Two ball bearings carry the thrust of a router's feed screw. They sit in a housing, and this piece holds their outer rings in.

- The seat is 26 mm H7. The last outer ring ends 2 mm inside the housing's rear face, which is 60 mm square.
- The ring may be touched only outside 22.5 mm diameter; within that is a rubber seal.
- A 14.5 mm spacer turns with the screw and passes through. The screw's thread begins 10.9 mm behind the ring.
- Fixing: four M4 x 12 cap screws, heads 7 across and 4 high, on a 38 mm circle at 45°, tightened to 1.5 N m. A 3 mm spring pin, up to 3.5 across, stands 4 mm out of the housing on the same circle, midway between two of the screws.
- The screw pulls outward with 210 N.
- The carriage strikes the rear face of this piece as its end stop, so nothing may stand out there.
- Wood dust; 20 a year.

The cover has to press on the outer ring and on nothing else. Its spigot is therefore 2.5 mm long where the ring lies 2 mm deep. The flange stays 0.5 off the housing, and the screws always pull on the bearings. The spigot is 25.95 across to enter the 26 seat, with a relief 22.5 across and 1 deep over the seal.

It is a round piece, turned from 7075 bar with spigot, face and bore in one chucking, then drilled. The bore is 15.5, which leaves 0.5 round the turning spacer and little room for dust.

The flange is 52 across and 8 thick. Screw heads 4 high sink into 4.4, so the carriage meets a plain face, and 3.6 mm of metal stays under each head. The tightening loads it far more than the feed screw's 210/4 = 53 N: at 1.5 N m each head presses with about 1.5/(0.2 x 0.004) = 1,900 N. Round a 7 mm head that shears π x 7 x 3.6 = 79 mm² at 24 MPa. All four bend the flange over the spigot's edge, 6 mm inside their circle, with about 4 x 1,900 x 6/(π x 26 x 8²/6) = 52 MPa. 7075-T6 yields above 400. The total of 10.5 ends just short of the screw's thread. A 3.7 hole clears the pin.

The model, in build123d:

```python
"""Bearing cover.

z = 0 is the spigot's end, on the outer ring, and +z points out of the housing; the housing's rear face is at z = 2.
Names in _Y are places along the housing, from its front face.
"""

import math
from build123d import *

EDGE = 0.3  # broken edge
LEAD_IN = 0.5  # chamfer of the flange's rims and of the bore
PILOT_PLAY = 0.05  # on the diameter, off the inner piece
M4_CLEAR = 4.5
BEARING_D = 26  # the seat is H7
BEARING_WIDTH = 8
BEARING_SEAL_D = 22.5  # shoulders stay outside this, on the outer ring
SEAL_RELIEF = 1
HOUSING_LENGTH = 72
SEAT_Y = 50  # shoulder of the fixed bearings
RING_WIDTH = 4
COVER_D, COVER_THICK = 52, 8
COVER_GAP = 0.5  # the screws pull on the outer rings, even with both bearings at their narrowest
COVER_BORE = 15.5
COVER_PCD = 38
COVER_SINK_D, COVER_SINK_DEPTH = 8, 4.4
PIN_CLEAR = 3.7
RING_Y = SEAT_Y + BEARING_WIDTH
REAR_BEARING_Y = RING_Y + RING_WIDTH
COVER_Y = REAR_BEARING_Y + BEARING_WIDTH
SPIGOT = HOUSING_LENGTH + COVER_GAP - COVER_Y
UPRIGHT = (Align.CENTER, Align.CENTER, Align.MIN)


def rectangle_holes(across, along):
    return [(i * across / 2, j * along / 2) for i, j in ((1, 1), (-1, 1), (-1, -1), (1, -1))]


def circle_holes(pcd):
    """Four places on a bolt circle, at 45 degrees."""
    return rectangle_holes(pcd * math.cos(math.radians(45)), pcd * math.sin(math.radians(45)))


COVER_HOLES = circle_holes(COVER_PCD)


def rims(part, d, axis=Axis.Z):
    """The circular edges of that diameter, in order along the axis."""
    return part.edges().filter_by(GeomType.CIRCLE).filter_by(lambda e: abs(2 * e.radius - d) < 1e-4).sort_by(axis)


spigot_d = BEARING_D - PILOT_PLAY
with BuildPart() as cover:
    Cylinder(spigot_d / 2, SPIGOT, align=UPRIGHT)
    with Locations((0, 0, SPIGOT)):
        Cylinder(COVER_D / 2, COVER_THICK, align=UPRIGHT)
    Cylinder(BEARING_SEAL_D / 2, SEAL_RELIEF, align=UPRIGHT, mode=Mode.SUBTRACT)
    Hole(COVER_BORE / 2)
    chamfer(rims(cover, spigot_d)[0], EDGE)
    chamfer(rims(cover, COVER_D) + rims(cover, COVER_BORE), LEAD_IN)
    with Locations((0, 0, SPIGOT + COVER_THICK)):
        with Locations(*COVER_HOLES):
            CounterBoreHole(M4_CLEAR / 2, COVER_SINK_D / 2, COVER_SINK_DEPTH)
        with Locations((0, -COVER_PCD / 2)):
            Hole(PIN_CLEAR / 2)

result = cover.part
```
